A rotating wafer stage has an arm, 10 mm thick, that a fine screw pushes from one side. This part presses on the other side, so that the arm always follows the screw.

- It slides in a brass tube with an 8 mm bore. The mouth lies 14 mm from the arm's face at mid-travel, the bore's floor 84 mm from it.
- The arm moves 10.5 mm each way and tilts by 7° as it does.
- Behind it sits a coil spring: 7.5 mm outside, 75 mm free, 22.4 mm solid, 0.22 N/mm.
- The push must stay between 4.5 and 10.5 N over the whole travel.
- At least 15 mm must remain in the bore at full reach.
- Clean-room air, a trace of grease. One per machine, 30 machines a year.

Length is the one real decision, because it sets how far the spring is squeezed. At 42 mm, the spring is also 42 mm long at mid-travel. It then pushes with 0.22 x (75 - 52.5) = 5 N at full reach and 0.22 x (75 - 31.5) = 9.6 N at the other end, where it is still 9 mm from solid.

The same length leaves 42 - 24.5 = 17.5 mm guided in the bore at full reach, a little over two diameters.

The diameter is 7.96 mm, a free running fit. The nose tapers to a 3 mm flat over 1.5 mm, so that contact stays near the axis while the arm tilts. The back end is flat for the spring.

It is a plain turned pin in stainless steel 303, which runs on brass without rusting and needs no coating that could flake.

CAD program (build123d, mm):

```python
"""Theta plunger."""

from build123d import *

RUN = 0.04
PLUNGER_D = 8
PLUNGER_L = 42


def outline(points, plane=Plane.XY, radius=0):
    turn = sum(a[0] * b[1] - b[0] * a[1] for a, b in zip(points, [*points[1:], points[0]]))
    with BuildSketch(plane) as sketch:
        Polygon(*(points if turn > 0 else points[::-1]), align=None)
        if radius:
            fillet(sketch.vertices(), radius)
    return sketch.sketch


def section(*points):
    """Half section of a turned piece, from diameters and heights."""
    return outline([(d / 2, z) for d, z in points], Plane.XZ)


def turned(*points):
    with BuildPart() as piece:
        revolve(section(*points), Axis.Z)
    return piece.part


result = turned((0, 0), (3, 0), (PLUNGER_D - RUN, 1.5), (PLUNGER_D - RUN, PLUNGER_L), (0, PLUNGER_L))
```
